Twenty magnets of alternating polarity have to be carried on a motor's hub, and this ring does it. It also closes their magnetic circuit.

- Hub: 42.275 mm across. The ring is bonded on and stops against a 44 mm collar; 33.2 mm of length is free for it.
- Magnets: 7.5 mm wide and 29 mm long, with flat backs 24.05 mm from the axis. They are bonded on, slide in from the rear and need a stop in front.
- A thin band over the magnets is 54 mm across and needs the same stop.
- Stator bore: 55 mm. The rotor enters it front end first.
- A steel ball bearing, 52 mm across, runs about 0.4 mm ahead of the ring. The magnets' field should be kept out of it.
- Duty: 4.4 N m peak at up to 2,500 rpm, in dry air.
- Two versions of the motor share the ring, so 800 are needed a year.

The ring must carry flux from magnet to magnet, so it is mild steel, 2.85 mm thick under the magnets. Flat-backed magnets would rock on a round ring, so each gets its own milled flat, 24 mm from the axis, with 0.05 mm left for glue. A flat is 7.6 mm wide, 0.1 mm more than its magnet. Two grooves 0.2 mm deep cross the flats and hold glue.

At the front a flange, 54 mm across and 1.93 mm thick, stops magnets and band. It also offers their stray field a path back before it reaches the bearing. Its chamfer leads the rotor into the stator.

The ring is turned from tube, held by a stub while the flats are milled, and ground in the bore to 42.3 mm. At 32.86 mm long its bond carries the peak at 208 N / 4,370 mm², about 0.05 MPa. Phosphate keys the glue and guards against rust.

CAD program (build123d, mm):

```python
"""Rotor yoke."""

from math import dist
from build123d import *

STACK_L = 26.3
OVERHANG = 3.28  # at each end of the stack
ROTOR_L = STACK_L + 2 * OVERHANG
YOKE_BORE, YOKE_FLATS = 42.3, 48  # a flat for each magnet
YOKE_D, YOKE_EDGE = 48.8, 0.7  # as turned, before the flats are milled
YOKE_GROOVE_PITCH = 11  # two glue grooves under the magnets
YOKE_GROOVES = [(ROTOR_L + side * YOKE_GROOVE_PITCH) / 2 for side in (-1, 1)]
POLES = 20
MAGNET_L = 29
FLANGE_L = (ROTOR_L - MAGNET_L) / 2  # stops magnets and band, and keeps their field out of the front bearing
BAND_D = 54
EDGE, LEAD_IN = 0.3, 0.5  # chamfers
GROOVE_W = 2
GROOVE_DEPTH = 0.2


def chamfered(corners):
    """The points (r, z) of a turned outline; a corner given as (r, z, size) is chamfered."""
    points = []
    for k, (r, z, *size) in enumerate(corners):
        if not size:
            points.append((r, z))
            continue
        for toward in (corners[k - 1], corners[(k + 1) % len(corners)]):
            share = size[0] / dist((r, z), toward[:2])
            points.append((r + (toward[0] - r) * share, z + (toward[1] - z) * share))
    return points


def section(corners):
    """The sketch that is revolved about z."""
    with BuildSketch(Plane.XZ) as sketch:
        Polygon(*chamfered(corners), align=None)
    return sketch.sketch


def ring_section(bore, d, z0, z1, inside=0, outside=0):
    """The section of a ring, with its inside and outside edges chamfered."""
    corners = [(bore / 2, z0, inside), (d / 2, z0, outside), (d / 2, z1, outside), (bore / 2, z1, inside)]
    return section([corner if corner[2] else corner[:2] for corner in corners])


def yoke_outside():
    """From the flange, whose chamfer leads the rotor into the stator, to the rear end."""
    return [(BAND_D / 2, 0, LEAD_IN), (BAND_D / 2, FLANGE_L), (YOKE_D / 2, FLANGE_L), (YOKE_D / 2, ROTOR_L, YOKE_EDGE)]


with BuildPart() as yoke:
    revolve(section([(YOKE_BORE / 2, 0, EDGE), *yoke_outside(), (YOKE_BORE / 2, ROTOR_L, EDGE)]), Axis.Z)
    for z in YOKE_GROOVES:
        revolve(ring_section(YOKE_FLATS - 2 * GROOVE_DEPTH, BAND_D, z - GROOVE_W / 2, z + GROOVE_W / 2), Axis.Z, mode=Mode.SUBTRACT)
    with BuildSketch(Plane.XY.offset(FLANGE_L)):
        Circle(BAND_D / 2)
        RegularPolygon(YOKE_FLATS / 2, POLES, major_radius=False, rotation=180 / POLES, mode=Mode.SUBTRACT)
    extrude(amount=ROTOR_L, mode=Mode.SUBTRACT)

result = yoke.part
```
